Cartons of up to 25 kg roll along a conveyor and must be pushed sideways against a fixed guide before they stop. This part does the pushing.

Datum: the downstream end of its working edge, set for a 270 mm carton. X runs upstream, Y away from the carton.
- The fixed guide is 273 mm across the lane.
- Cartons are 370 mm long and 230 to 280 mm wide; a fitter resets the part with a spanner.
- They may arrive up to 200 mm out towards +Y, and must run straight for at least 600 mm before the end.
- Two M8 bolts in the conveyor's side hold the part, at X 460 and 680, Y 234.
- A carton presses with up to 75 N (friction 0.3), anywhere along the edge. The edge may give 3 mm.
- Twenty a year, wiped daily.

Everything asked for lies in one plane, so one flat piece can do it: 8 mm stainless 304, laser-cut, working on its edge.

The edge runs straight for 715 mm, then opens at 20 degrees until it is 208 mm out, enough to catch the worst carton while the part is set for 270 mm. Behind it lies a bar 30 mm wide. The flared end reaches about 600 mm past the nearer arm; 75 N at its tip gives some 42 MPa and bends it by 1.8 mm.

Two arms, 50 mm wide, run back to the bolts. Each has a slot 9 mm wide and 84 mm long, so the bolt can shift by 75 mm. That sets the lane for cartons from 210 to 285 mm wide. Because arms and edge are one piece, the edge stays parallel to the lane when both bolts are set alike.

The flare moves with them, and alone it falls short. Set for 230 mm cartons it stands 40 mm further in, so its mouth reaches only Y 168, and a carton 200 mm out runs into the end of the bar, 32 mm beyond the edge that should catch it. A flare 40 mm deeper doesn't fit: set for 270 mm, the back of its bar would reach Y 278, and the wall of the infeed hood stands at Y 255.

So the designer of the feeding line is asked for a fixed side rail at Y 160, at this guide's height. It is 400 mm long and ends at X 1380, just ahead of this conveyor. Its upstream end opens at 20 degrees to Y 210, so that it takes in a carton 200 mm out. Cartons then reach the guide no more than 160 mm out: 8 mm inside the mouth when it is set for 230 mm, and 58 mm inside when it is set for 280 mm. Until that rail stands, the guide catches the worst carton only when set for 262 mm or wider.

The model, in OpenSCAD:

```openscad
// Funnel guide. The origin is the brief's datum, but here X runs downstream and Y towards the carton.

$fn = 96;

CLEARANCE_M8 = 9;
CARTON = [370, 270, 290];  // height
HEAD_Y = 92;
LEG_Y = 280;
LANE_PLAY = 3;

FUNNEL_Y = HEAD_Y - CARTON[1] / 2 - LANE_PLAY;  // it steers the carton against the far guide
FUNNEL_BAR = 30;
FUNNEL_KNEE = -715;
FUNNEL_DROP = 208;
FUNNEL_ANGLE = 20;
FUNNEL_T = 8;
FUNNEL_ARM_X = [-680, -460];
FUNNEL_ARM_W = 50;
FUNNEL_SETTING = [-60, 15];
FUNNEL_MOUTH = FUNNEL_KNEE - FUNNEL_DROP / tan(FUNNEL_ANGLE);
FUNNEL_BOLT_Y = -LEG_Y - FUNNEL_Y;
FUNNEL_ARM_END = FUNNEL_BOLT_Y + FUNNEL_SETTING[0] - 15;

FUNNEL = [
    [0, -FUNNEL_BAR],
    [0, 0],
    [FUNNEL_KNEE, 0],
    [FUNNEL_MOUTH, -FUNNEL_DROP],
    [FUNNEL_MOUTH, -FUNNEL_DROP - FUNNEL_BAR],
    [FUNNEL_KNEE, -FUNNEL_BAR],
    for (x = FUNNEL_ARM_X,
         p = [[-1, -FUNNEL_BAR], [-1, FUNNEL_ARM_END], [1, FUNNEL_ARM_END], [1, -FUNNEL_BAR]])
        [x + p[0] * FUNNEL_ARM_W / 2, p[1]]
];

FUNNEL_SLOTS = [for (x = FUNNEL_ARM_X) [x, FUNNEL_BOLT_Y + (FUNNEL_SETTING[0] + FUNNEL_SETTING[1]) / 2]];
FUNNEL_SLOT_L = FUNNEL_SETTING[1] - FUNNEL_SETTING[0] + CLEARANCE_M8;


// length is overall, along X before the turn by angle
module slots(centres, length, width, angle = 0) {
    for (c = centres)
        translate(c)
            rotate(angle)
                hull()
                    for (s = [-1, 1])
                        translate([s * (length - width) / 2, 0])
                            circle(d = width);
}


module guide() {
    linear_extrude(height = FUNNEL_T)
        difference() {
            polygon(FUNNEL);
            slots(FUNNEL_SLOTS, FUNNEL_SLOT_L, CLEARANCE_M8, 90);
        }
}

guide();
```
